- Seals the air path between a tank's floor and the vacuum motor hung under it.
- The motor's inlet is a flat collar, 80 mm across, with a 40 mm opening. Datum: its centre.
- The tank's face above is flat and parallel, 8.5 mm away.
- A 40 mm pipe comes down from the tank on the same centre and ends 0.5 mm short of the collar.
- The motor hangs on three rubber mounts and shakes; the seal must not pass that on to the tank.
- Suction inside: up to 12 kPa.
- The motor is taken off for service with hand tools.
- Yearly need: 300.

A hard seal would bridge the rubber mounts and carry the motor's shaking into the tank. Soft foam follows the motor and makes up for uneven faces, so I cut a plain ring from closed-cell EPDM foam sheet. Open cells would let air through at this squeeze, and chloroprene foam would give off hydrogen chloride under the laser. A laser needs no die for 300 pieces.

The ring is 12 mm thick in a gap of 8.5 mm, so it is squeezed by 3.5 / 12 = 29%. That keeps it closed while the motor moves, without pushing hard on the mounts.

Its outside is 80 mm, the full collar. The 40 mm hole fits round the pipe, which centres the ring during assembly and stops the suction from drawing it inward. The sealing face is then 20 mm wide all round.

The model, in build123d:

```python
"""Vacuum gasket."""

import math
from build123d import *

STANDPIPE_D = 40
INLET_D = 80
VACUUM_GASKET_T = 12
Z = Vector(0, 0, 1)
TAP = "tap"
FINE = "fine"
PITCH = {3: 0.5, 4: 0.7, 5: 0.8, 6: 1, 8: 1.25, 12: 1.5, 16: 1.5, 20: 1.5, 22: 1.5, 24: 1.5, 30: 1.5}
FINE_PITCH = 1  # of the barrels of proximity sensors, IEC 60947-5-2


def tap_sizes(d, kind=TAP):
    """The pitch of a thread, and its drill."""
    pitch = FINE_PITCH if kind == FINE else PITCH[d]
    return pitch, round(d - pitch + 0.01, 1)


def tan(degrees):
    return math.tan(math.radians(degrees))


def outline(corners, inset=0):
    """A face through corners (u, v) or (u, v, radius), with all its edges moved in by inset."""
    points = [Vector(c[0], c[1]) for c in corners]
    sense = math.copysign(1, sum(a.cross(b).Z for a, b in zip(points, points[1:] + points[:1])))
    edges, ends = [], []
    for k, point in enumerate(points):
        before, after = (point - points[k - 1]).normalized(), (points[(k + 1) % len(points)] - point).normalized()
        point += Z.cross(before + after) * (sense * inset / (1 + before.dot(after)))
        turn = math.atan2(before.cross(after).Z, before.dot(after))
        radius = corners[k][2] - math.copysign(1, turn) * sense * inset if corners[k][2:] and corners[k][2] else 0
        run = max(radius, 0) * math.tan(abs(turn) / 2)
        ends.append((point - before * run, point + after * run))
        if run:
            edges.append(Edge.make_tangent_arc(ends[-1][0], before, ends[-1][1]))
    edges += [Edge.make_line(a[1], b[0]) for a, b in zip(ends, ends[1:] + ends[:1]) if (a[1] - b[0]).length > 1e-6]
    face = Face(Wire(edges))
    return face if face.normal_at().Z > 0 else -face


def bores(holes):
    """Cutters for holes (mouth, diameter, depth) that go in against the mouth's z. TAP or FINE after the depth: threaded so far, over a deeper pilot."""
    cutters = []
    for mouth, d, depth, *kind in holes:
        section = [(0, 2), (d / 2, 2), (d / 2, -depth), (0, -depth)]
        if kind in ([TAP], [FINE]) and d <= 12:
            pitch, drill = tap_sizes(d, *kind)
            core, floor = drill / 2, -depth - 2.5 * pitch
            section[3:] = [(core, -depth), (core, floor), (0, floor - core * tan(31))]
        cutters.append(turned(section).moved(mouth))
    return cutters


def chamfered(corners):
    """The points of an outline whose corners (u, v, size) are chamfered."""
    points = []
    for k, (u, v, *size) in enumerate(corners):
        ways = [(Vector(*corners[j % len(corners)][:2]) - Vector(u, v)).normalized() for j in (k - 1, k + 1)]
        points += [(u + way.X * size[0], v + way.Y * size[0]) for way in ways] if size else [(u, v)]
    return points


def turned(section):
    """A body of revolution about z, from its half section (r, z) or (r, z, chamfer)."""
    return Solid.revolve(Plane.XZ * outline(chamfered(section)), 360, Axis.Z)


d = INLET_D
wall = (INLET_D - STANDPIPE_D) / 2
length = VACUUM_GASKET_T
holes = ()

with BuildPart() as piece:
    with BuildSketch():
        Circle(d / 2)
        if wall:
            Circle(d / 2 - wall, mode=Mode.SUBTRACT)
    extrude(amount=length)
    if holes:
        add(bores(holes), mode=Mode.SUBTRACT)

result = piece.part
```
